Two parallel members stiffen the floor of a 113.5 kg self-driving display and join its front and rear caster bars. We need 600 a year. Lengths run forward from the rear bar's centre line.

- Underneath lies a 3 mm steel floor plate, in contact along the whole length.
- The caster bars are steel, 64 mm wide, and cross above at 0 and 547 mm. Their undersides are 25 mm above the plate.
- The worst load is 1.9 kN upward at the rear bar, when somebody sits on a rear corner. Posts hold the floor from 208 mm forward.
- Free room: a lane 46 mm wide, from 90 mm behind the datum to 640 mm ahead.
- Indoor use, with some floor water.

The part has to fill a 25 mm gap and resist bending between the rear bar and the posts. Rectangular steel tube does both, welds to plate and bars, and needs only two saw cuts.

I choose S235 tube, 40 wide, 25 high, with a 2 mm wall. If the tube worked alone, the moment would be 1,900 N × 208 mm = 395,000 N mm. Its section modulus is about 1,820 mm³ with the rounded corners, so the stress is 217 MPa, below the yield of 235. The floor plate welded underneath adds to that margin.

At 670 mm long, the tube passes the outer edges of the rear and front bars by 38 and 21 mm, which leaves room for the welds across it. There are no holes: everything that bolts on goes to the bars or the plate.

CAD program (build123d, mm):

```python
"""Floor beam. x runs forward from the middle of its length, 265 mm ahead of the rear bar's centre line; z runs up from the top of the floor plate.
BEAM_REAR and BEAM_FRONT count from a point 270 mm ahead of that centre line, and only set the length."""

from functools import cache
from build123d import *

TUBE_W, TUBE_WALL = 40, 2
BEAM_H = 25
BEAM_REAR = -340
BEAM_FRONT = 330
CUT = Mode.SUBTRACT


def square_tube(height, length):
    with BuildSketch(Plane.YZ) as section:
        with Locations((0, height / 2)):
            RectangleRounded(TUBE_W, height, 2 * TUBE_WALL)
            RectangleRounded(TUBE_W - 2 * TUBE_WALL, height - 2 * TUBE_WALL, TUBE_WALL, mode=CUT)
    extrude(section.sketch, amount=length / 2, both=True)


@cache
def make_floor_beam():
    with BuildPart() as beam:
        square_tube(BEAM_H, BEAM_FRONT - BEAM_REAR)
    return beam.part


result = make_floor_beam()
```
